The output terminal of an RF matching box carries 22 A at 13.56 MHz through a PTFE bush to a chamber's electrode, and 400 a year are needed. The bush is 47.5 mm long with a 14 mm square hole whose corners have a 3 mm radius; taking its outer end as zero, the electrode's strap seats 9 mm further out under an M8 nut, which the fitter tightens while holding the terminal with a 17 mm spanner. At the inner end a 1.5 mm copper strap is clamped by an M6x16 screw over 3.1 mm of washers, and that clamping must not squeeze the PTFE, which would creep and loosen the contact.

The nut's torque must not turn the terminal or reach the inner strap. The shank is therefore a 13.9 mm square with 3 mm corners, keyed in the bush, and the 20 mm collar above it has 17 mm flats, 9 mm high, for the spanner.

The shank is 48 mm long, 0.5 mm more than the bush, so the inner strap clamps against metal alone. Its M6 thread is 14 mm deep; the screw uses 11.4 mm.

Outside, the M8 end stands 16 mm above the collar. A neck 6.2 mm in diameter and 2.5 mm long lets the thread finish clear of the shoulder, so the electrode's strap seats flat.

It is turned from C360 brass, with square and flats milled afterwards. Silver plating of 5 µm improves the contact faces and stays thin enough for the threads.

CAD program (OpenSCAD, mm):

```openscad
/* Output stud. */

$fn = 96;
eps = 0.01;

PITCH = 1;
TAP_DEPTH = 14;
MOUTH = 0.5;
TUBE_WALL = 1;
COIL_R = 30;
COIL_Y = 60;
LAP_Y = COIL_Y + COIL_R - TUBE_WALL;
OUTPUT_Y = 101;
BUSH_OUT = 36;
STUD_SQUARE = 14;
STUD_CORNER = 3;
STUD_COLLAR = 20;
STUD_FLATS = 17;
STUD_HEAD = 9;
STUD_THREAD = 16;
STUD_FIT = STUD_SQUARE - 0.1;
STUD_SIZE = 8;
STUD_RELIEF = 6.2;
STUD_NECK = 2.5;
STUD_SHANK = OUTPUT_Y + BUSH_OUT - LAP_Y;

module disc(d, start, end) {
    translate([0, 0, min(start, end)])
        cylinder(d = d, h = abs(end - start));
}

// Blind thread with a chamfered mouth, drilled three pitches deeper.
module tapped(size, depth = TAP_DEPTH) {
    disc(size, eps, -depth);
    disc(size - PITCH, eps, -depth - 3 * PITCH);
    translate([0, 0, -MOUTH])
        cylinder(r1 = size / 2, r2 = size / 2 + MOUTH + eps, h = MOUTH + eps);
}

module stud() {
    chamfer = (STUD_SIZE - STUD_RELIEF) / 2;
    top = STUD_HEAD + STUD_THREAD;

    difference() {
        union() {
            translate([0, 0, -STUD_SHANK])
                linear_extrude(STUD_SHANK)
                    offset(r = STUD_CORNER)
                        square(STUD_FIT - 2 * STUD_CORNER, center = true);
            linear_extrude(STUD_HEAD)
                intersection() {
                    circle(d = STUD_COLLAR);
                    square([STUD_FLATS, STUD_COLLAR + 1], center = true);
                }
            disc(STUD_RELIEF, STUD_HEAD, STUD_HEAD + STUD_NECK);
            disc(STUD_SIZE, STUD_HEAD + STUD_NECK, top - chamfer);
            translate([0, 0, top - chamfer])
                cylinder(d1 = STUD_SIZE, d2 = STUD_RELIEF, h = chamfer);
        }
        translate([0, 0, -STUD_SHANK])
            rotate([180, 0, 0])
                tapped(6);
    }
}

stud();
```
